- The everyday connector of a construction toy. It joins two plastic pieces, nearly always ABS, face to face so that they don't move.
- 18 in each kit, 3.6 million a year.
- Each piece has a 4.0 mm hole, at least 5 mm deep, with a 0.3 mm chamfer at its mouth. The datum is the plane where the faces meet.
- Nothing may stand between the faces or out of the far side.
- A child of eight pushes it in with a thumb, at most 30 N, and takes the model apart again many times.
- It has to go half way into each piece without being measured, and either end first.
- The worst joint puts about 75 N across the pin at the datum plane.

Either end may go first, so the pin is the same both ways: 4 mm into each piece, 8 mm in all, and 1 mm short of the holes' depth.

A full-length press fit would be far too stiff for a child and would vary with every mould. The body is 3.95 mm, slightly loose. Close to each tip a land 0.5 mm long and 4.05 mm across centres it. Behind the land four ribs, 4.2 mm across and 2.2 mm long, crush a little and hold. I expect about 22 N to push in. How much grip is left after many builds is to be tested.

In the middle a bead of 4.5 mm stops the pin half way. It lies in the two chamfers, so the faces still close.

75 N over 12.3 mm² is 6 MPa of shear, little for acetal. Acetal also slides in easily against ABS. The mould parts along the axis, and the gate is on one end, out of the fit.

The part in CadQuery (millimetres):

```python
"""Plain pin."""

import cadquery as cq

HOLE = 4
LEAD_IN = 0.3
SLIP = 0.05
BEAD = 0.25
SNUG, LAND, CRUSH, CRUSH_L, CRUSH_RAMP = 0.05, 0.5, 0.2, 2.2, 0.8
PEG = HOLE - SLIP
PLAIN_GRIP = 4


def polyhedron(*faces):
    shell = cq.Shell.makeShell(
        [cq.Face.makeFromWires(cq.Wire.makePolygon([cq.Vector(*p) for p in face], close=True)) for face in faces]
    )
    return cq.Workplane(obj=cq.Solid.makeSolid(shell))


def crush_rib(tip, foot, z0, z1):
    """Crush rib with a square edge at radius tip, which sinks to radius foot at z1, where the mate comes on."""
    half, ramp = tip - foot, z1 - CRUSH_RAMP
    a0, b0, c0 = (foot, -half, z0), (tip, 0, z0), (foot, half, z0)
    a1, b1, c1 = (foot, -half, ramp), (tip, 0, ramp), (foot, half, ramp)
    end = (foot, 0, z1)
    return polyhedron(
        [a0, c0, b0],
        [a0, b0, b1, a1],
        [b0, c0, c1, b1],
        [a1, b1, end],
        [b1, c1, end],
        [a0, a1, end, c1, c0],
    )


def push_peg(length):
    """Peg that centres in its hole on a short land behind the tip, and holds in it by four crush ribs."""
    land = length - LEAD_IN - LAND
    peg = (
        cq.Workplane("XY")
        .circle(PEG / 2)
        .extrude(land)
        .faces(">Z")
        .workplane()
        .circle((HOLE + SNUG) / 2)
        .extrude(LEAD_IN + LAND)
        .faces(">Z")
        .edges()
        .chamfer(LEAD_IN)
    )
    rib = crush_rib((HOLE + CRUSH) / 2, HOLE / 2 - SLIP, land - min(CRUSH_L, land), land)
    for k in range(4):
        peg = peg.union(rib.rotate((0, 0, 0), (0, 0, 1), 90 * k))
    return peg


def bead():
    """The ridge round a pin that lies in the lead-ins of two links."""
    return (
        cq.Workplane("XZ")
        .polyline([(0, -BEAD), (PEG / 2 - SLIP, -BEAD), (HOLE / 2 + BEAD, 0), (PEG / 2 - SLIP, BEAD), (0, BEAD)])
        .close()
        .revolve(360, (0, 0, 0), (0, 1, 0))
    )


pin = push_peg(PLAIN_GRIP).mirror("XY", union=True).union(bead())

result = pin
```
